We need 900 a year of the main piece of a servo drive's case. The drive weighs up to 4 kg and hangs on a vertical panel beside others at 85 mm pitch. From the drive's middle (x right, y up, z out of the panel), the panel has M5 threads at x 0, y -165 and 175. The front plate, 83 × 310 mm, has its back at z 90.5. End walls and, if wanted, a separate side wall get welded on.

A heat sink lies behind the case, with M4 threads at x ±27.5, y -128 and 75. A 45 × 107 mm power module must sit directly on it, in the middle. To the right pass two live 560 V links, 10 mm wide, at y 28 and 47, z 76 and up, which need 5.5 mm of clearance, and a 20 mm ribbon cable at y -106, z 77 and up. Two M6 earth studs must be reachable above the upper end.

This sheet is the drive's back and its right wall. It is 1.5 mm galvanised steel, laser cut and folded, so it needs no coating and the earth lugs sit on bare metal.

The right wall goes up to the front plate at z 90.5. The left one stops at 14 mm: two 90 mm walls only 83 mm apart would leave an ordinary punch no room for the second fold. The welded side sheet closes the rest.

The back runs past both ends as tabs with 5.5 × 8 mm slots for the M5 screws. A 49 × 111 mm window lets the module down onto the sink with 2 mm to spare all round, and four 4.5 mm holes take the M4 fixings.

The right wall is notched from y 15 to 60 down to z 68, which leaves 8 mm round the live links, and again for the ribbon. The earth studs go on the upper tab, 16 mm apart, so flanged M6 nuts of 14.2 mm fit side by side.

CAD program (build123d, mm):

```python
"""Drive case."""

import math
from build123d import *

CASE_SHEET = 1.5
STUD_D = 6
DRIVE_W = 83
DRIVE_H = 310
MODULE_D = 92
DRIVE_Z = 946
TAB_LOW, TAB_HIGH, TAB_END, TAB_CHAMFER = 10, 20, 8, 8
DRIVE_LIP = 14  # a drive's left wall is a sheet of its own above this
MODULE_SIZE = (45, 107)
DRIVE_STUDS = [(x, y) for x in (-27.5, 27.5) for y in (-128, 75)]
DRIVE_EARTHS = [(-29, 170), (-13, 170)]  # studs on the upper tab, for the cabinet's earth and the motor's
RIBBON_Z = 840
RIBBON_NOTCH = (36, 16)
BUS_Z, BUS_BAR, BUS_TOP, BUS_GAP = (974, 993), (10, 2), 76, 8
BUS_STAGGER = (0, 12)
CLEAR = {3: 3.4, 4: 4.5, 5: 5.5, 6: 6.6, 8: 9, 10: 11}  # ISO 273
CUT, MIDDLE = Mode.SUBTRACT, [(0, 0)]


def across(along, at):
    return {"x": Plane.YZ.offset(at), "y": Plane.XZ.offset(-at), "z": Plane.XY.offset(at)}[along]


def pull(sketch, span, along, mode, at=MIDDLE):
    """Extrudes the sketch over the span, and patterns it at the given places."""
    plane = across(along, 0)
    feature = extrude(sketch.sketch, amount=span[1] - span[0], dir=[float(along == a) for a in "xyz"], mode=Mode.PRIVATE)
    with Locations(*[plane.from_local_coords(tuple(p)) for p in at]):
        add(feature, mode=mode)


def about(size, middle=0):
    return middle - size / 2, middle + size / 2


def pad(w, h, span, at=MIDDLE, r=0, along="z", mode=Mode.ADD):
    """Extruded rectangles, with corners of radius r."""
    with BuildSketch(across(along, span[0])) as sketch:
        if 2 * r >= min(w, h):
            SlotOverall(max(w, h), min(w, h), rotation=90 * (h > w))
        elif r:
            RectangleRounded(w, h, r)
        else:
            Rectangle(w, h)
    pull(sketch, span, along, mode, at)


def pocket(w, h, span, at=MIDDLE, r=0, along="z"):
    pad(w, h, span, at, r, along, CUT)


def boss(d, span, at=MIDDLE, along="z", mode=Mode.ADD):
    with BuildSketch(across(along, span[0])) as sketch:
        Circle(d / 2)
    pull(sketch, span, along, mode, at)


def holes(d, span, at=MIDDLE, along="z"):
    boss(d, span, at, along, CUT)


def prism(points, span, along="z", mode=Mode.ADD, radii=()):
    """An extruded outline; radii round its corners, one for each point."""
    with BuildSketch(across(along, span[0])) as sketch:
        with BuildLine():
            Polyline(*points, close=True)
        make_face()
        for r in set(radii) - {0}:
            corners = [p for p, radius in zip(points, radii) if radius == r]
            fillet([v for v in sketch.vertices() if any(math.dist((v.X, v.Y), p) < 1e-4 for p in corners)], r)
    pull(sketch, span, along, mode)


def folded(points, t, span, along, side=1, r=None):
    """Bent sheet: one face follows the points, and the metal lies to their left (side -1: right). Inside radius r, or t."""
    r, face = r or t, [Vector(*p) for p in points]
    ways = [(b - a).normalized() for a, b in zip(face, face[1:])]
    normals = [Vector(-w.Y, w.X) * side for w in ways]
    mitres = [normals[0], *((a + b) / (1 + a.dot(b)) for a, b in zip(normals, normals[1:])), normals[-1]]
    other = [p + m * t for p, m in zip(face, mitres)]
    outside = [a.cross(b).Z * side > 0 for a, b in zip(ways, ways[1:])]
    radii = [0, *(r + t * o for o in outside), 0, 0, *(r + t * (not o) for o in outside[::-1]), 0]
    prism([(p.X, p.Y) for p in face + other[::-1]], span, along, radii=radii)


def mirrored(half):
    return half + [(-y, z) for y, z in half[::-1]]


FRONT_SHEET = (MODULE_D - CASE_SHEET, MODULE_D)
DRIVE_POSTS = [(x, z - DRIVE_Z) for x, z in zip(BUS_STAGGER, BUS_Z)]
BUS_NOTCH = BUS_Z[1] - BUS_Z[0] + BUS_BAR[0] + 2 * BUS_GAP


def fixing_places(h, xs):
    return [(x, y) for x in xs for y in (-h / 2 - TAB_LOW, h / 2 + TAB_HIGH)]


def tabbed_back(w, low, high, corner):
    a = w / 2 - 2 * CASE_SHEET
    prism(mirrored([(a - corner, low), (a, low + corner), (a, high - corner), (a - corner, high)]), (0, CASE_SHEET))


def bus_notches(posts, span):
    pocket(BUS_NOTCH, 2 * (MODULE_D - BUS_TOP + BUS_GAP), span, [((posts[0][1] + posts[1][1]) / 2, MODULE_D)], 3, "x")
    pocket(RIBBON_NOTCH[0], 2 * RIBBON_NOTCH[1], span, [(posts[0][1] + RIBBON_Z - BUS_Z[0], MODULE_D)], 3, "x")


w = DRIVE_W
h = DRIVE_H
left_wall = DRIVE_LIP
fixing_x = [0]
studs = DRIVE_STUDS
modules = MIDDLE
posts = DRIVE_POSTS
corner = TAB_CHAMFER
earths = DRIVE_EARTHS

back, low, high = (0, CASE_SHEET), -h / 2 - TAB_LOW, h / 2 + TAB_HIGH
with BuildPart() as case:
    folded([(-w / 2, left_wall), (-w / 2, 0), (w / 2, 0), (w / 2, FRONT_SHEET[0])], CASE_SHEET, about(h), "y")
    tabbed_back(w, low - TAB_END, high + TAB_END, corner)
    pocket(CLEAR[5], TAB_END, back, fixing_places(h, fixing_x), CLEAR[5])
    pocket(MODULE_SIZE[0] + 4, MODULE_SIZE[1] + 4, back, modules, 3)
    holes(CLEAR[4], back, studs)
    if earths:
        holes(STUD_D, back, earths)
    bus_notches(posts, (0, w))

result = case.part
```
